A gripper's sliding jaw, one for each side, the second turned half round; 2,000 a year. Datum: gripper's centre, z from the body's underside.
- Slot: 57 wide, roof at z 16. Closed, the jaw may reach from y -0.6 to -12.4; it travels 10 outward.
- 5 mm rods at z 12: it is fixed to those at x -22.3 and 12; those at x -12 and 22.3 slide past.
- Its gear rack, on a 0.3 strip at z 8.4, pushes sideways against x 8.45. The other jaw's rack and strip pass at x -8.45.
- Push rod butts on the outer face at x 0, z 5; an M3 screw draws it up, and it must find its own line.
- M4 stop screw at x 17, z 4.7; another strikes at x -17.
- Switch flag, 8 wide, on top at x -16.
- Fingers below: two M4, 14 apart, 6 mm sleeves; 80 N at 30 mm.

So many holes in a small block leave thin walls, about 0.5 mm between a passing rod's hole and the flag's groove, and a stop screw strikes the outer face. Tempered 42CrMo4 suits that; it is milled from flat bar and blackened.

The jaw is 56 x 11 mm and stands 0.5 proud of the underside, so fingers clear the body. The top stays 0.3 below the roof.

The channel's wall at x 8.45 backs up the jaw's own rack. The opposite wall stands 0.2 clear of the other rack, and the floor there is 0.3 lower. A 4.5 mm seat round the M3 thread locates the rack.

Fixed rods sit in reamed 5 mm holes, each with an M3 set screw from below. Passing rods get 5.3 mm. The push rod's screw has a 3.4 mm hole, which lets the rod shift 0.2 mm before it is tight.

A groove 0.5 deep keeps the flag square. Features that the rear jaw doesn't use do no harm there, so one piece serves both.

The part in CadQuery (millimetres):

```python
"""Jaw. The origin is the gripper's centre, with the jaw closed."""

import cadquery as cq


class Bore:
    """A plain hole with a 90 degree chamfer, mouth across."""

    def __init__(self, d, depth, mouth=0):
        self.d, self.depth, self.mouth = d, depth, mouth


class Thread:
    """A tapped hole; the tap drill goes on to the drilled depth."""

    def __init__(self, d, pitch, depth, drilled, mouth):
        self.d, self.pitch, self.depth = d, pitch, depth
        self.drilled, self.mouth = drilled, mouth


RIGHT = (1, 0, 0)
REAR = (0, 1, 0)
FRONT = (0, -1, 0)
UP = (0, 0, 1)
DOWN = (0, 0, -1)
STANDING = (True, True, False)
EASY = 0.1  # the flag's play in its groove
EDGE, CORNER = 0.3, 0.5
M3_WAY = 3.4
LENGTH = 70
ROOF = 16
GUIDE_Z, GUIDE_INNER, GUIDE_OUTER = 12, 12, 22.3
GUIDE_XS = (-GUIDE_OUTER, -GUIDE_INNER, GUIDE_INNER, GUIDE_OUTER)
HELD_XS, PASSING_XS = GUIDE_XS[::2], GUIDE_XS[1::2]  # for the front jaw
GUIDE_D = 5
CLAMP_Y = -8
PUSH_Z = 5
JAW_WIDTH, JAW_LENGTH, JAW_GAP, JAW_PROUD, JAW_AIR = 56, 11, 2, 0.5, 0.3
JAW_INNER, JAW_TOP = -JAW_GAP / 2, ROOF - JAW_AIR
JAW_OUTER = JAW_INNER - JAW_LENGTH
CHANNEL_WIDTH, CHANNEL_Z = 17.1, 8.4
ROD_SEAT, ROD_PASS = Bore(GUIDE_D, JAW_LENGTH, 5.6), Bore(5.3, JAW_LENGTH, 5.6)
PUSH_WAY, PUSH_HEAD_ROOM = Bore(M3_WAY, JAW_LENGTH), Bore(6, 4.5)  # the push rod finds its place within 0.2 before its screw is tight
HEAD_WINDOW, HEAD_WINDOW_AT = Bore(PUSH_HEAD_ROOM.d, 0.9), (0, JAW_INNER - PUSH_HEAD_ROOM.depth / 2, CHANNEL_Z)  # leaves no skin over the head
FINGER_PITCH, FINGER_Y = 14, -5
FINGER, SLEEVE_SEAT = Thread(4, 0.7, 6.3, 7.4, 0), Bore(6, 1.5)  # M4 with a 6 mm centring sleeve
FINGERS = [(i * FINGER_PITCH / 2, FINGER_Y, -JAW_PROUD) for i in (-1, 1)]
ROD_CLAMP = Thread(3, 0.5, 11.7, 12.7, 3.4)
ROD_CLAMPS = [(x, CLAMP_Y, -JAW_PROUD) for x in HELD_XS]
STOP_X, STOP_Z, STOP_D = 17, 4.7, 4
CLOSE_STOP = Thread(STOP_D, 0.7, JAW_LENGTH, JAW_LENGTH, 4.4)
JAW_LOCK, JAW_LOCK_AT = Thread(3, 0.5, 7, JAW_WIDTH / 2 - STOP_X, 3.4), (JAW_WIDTH / 2, CLAMP_Y, STOP_Z)
RACK_BACK = 8.45
CHANNEL_X = RACK_BACK - CHANNEL_WIDTH / 2  # a rack bears on its own jaw's wall and clears the other's
GUARD_X = 0.2
RUNWAY_X, RUNWAY_Z = RACK_BACK - CHANNEL_WIDTH, CHANNEL_Z - JAW_AIR  # the floor is lower under the other jaw's guard
RACK_SCREW, RACK_SCREW_AT = Thread(3, 0.5, 5.8, 6.7, 0), (5.3, -8.9)
SPIGOT_SEAT = Bore(4.5, 1.4)
FLAG_WIDTH = 8
FLAG_X = -16
FLAG_Y = -8.7
FLAG_GROOVE, FLAG_Z = FLAG_WIDTH + EASY, JAW_TOP - 0.5  # keeps the flag square
FLAG_SCREW = Thread(3, 0.5, 6, 7.5, 3.4)
FLAG_SCREW_AT = (-(GUIDE_INNER + GUIDE_OUTER) / 2, FLAG_Y, FLAG_Z)


def facing(way, point):
    """The workplane at a point whose z axis looks the given way."""
    return cq.Workplane(cq.Plane(origin=point, xDir=REAR if way[0] else RIGHT, normal=way))


def drill(body, bore, way, *points):
    """Plain holes in a face that looks the given way."""
    for point in points:
        face = body.copyWorkplane(facing(way, point))
        if bore.mouth:
            body = face.cskHole(bore.d, bore.mouth, 90, bore.depth)
        else:
            body = face.hole(bore.d, bore.depth)
    return body


def tap(body, thread, way, *points):
    """Tapped holes, at the major diameter."""
    body = drill(body, Bore(thread.d - thread.pitch, thread.drilled), way, *points)
    return drill(body, Bore(thread.d, thread.depth, thread.mouth), way, *points)


jaw = (
    cq.Workplane("XY", origin=(0, JAW_INNER - JAW_LENGTH / 2, -JAW_PROUD))
    .rect(JAW_WIDTH, JAW_LENGTH)
    .extrude(JAW_TOP + JAW_PROUD)
    .edges("|Z")
    .chamfer(CORNER)
    .faces("<Z")
    .edges()
    .chamfer(EDGE)
)

# Channel for racks and pinion, with the seat of this jaw's rack; groove for the flag
jaw = jaw.cut(
    cq.Workplane("XY", origin=(CHANNEL_X, 0, CHANNEL_Z))
    .box(CHANNEL_WIDTH, LENGTH, ROOF, centered=STANDING)
)
jaw = jaw.cut(
    cq.Workplane("XY", origin=(RUNWAY_X, 0, RUNWAY_Z))
    .box(GUARD_X - RUNWAY_X, LENGTH, ROOF, centered=(False, True, False))
)
jaw = tap(jaw, RACK_SCREW, UP, (*RACK_SCREW_AT, CHANNEL_Z))
jaw = drill(jaw, SPIGOT_SEAT, UP, (*RACK_SCREW_AT, CHANNEL_Z))
jaw = jaw.cut(
    cq.Workplane("XY", origin=(FLAG_X, 0, FLAG_Z))
    .box(FLAG_GROOVE, LENGTH, ROOF, centered=STANDING)
)
jaw = tap(jaw, FLAG_SCREW, UP, FLAG_SCREW_AT)

# Rods and closing stop; each hole is chamfered where its rod comes in
jaw = drill(jaw, ROD_SEAT, FRONT, *[(x, JAW_OUTER, GUIDE_Z) for x in HELD_XS])
jaw = drill(jaw, ROD_PASS, REAR, *[(x, JAW_INNER, GUIDE_Z) for x in PASSING_XS])
jaw = tap(jaw, ROD_CLAMP, DOWN, *ROD_CLAMPS)
for bore in (PUSH_WAY, PUSH_HEAD_ROOM):
    jaw = drill(jaw, bore, REAR, (0, JAW_INNER, PUSH_Z))
jaw = drill(jaw, HEAD_WINDOW, UP, HEAD_WINDOW_AT)
jaw = tap(jaw, CLOSE_STOP, FRONT, (STOP_X, JAW_OUTER, STOP_Z))
jaw = tap(jaw, JAW_LOCK, RIGHT, JAW_LOCK_AT)

# Finger face
jaw = tap(jaw, FINGER, DOWN, *FINGERS)
jaw = drill(jaw, SLEEVE_SEAT, DOWN, *FINGERS)

result = jaw
```
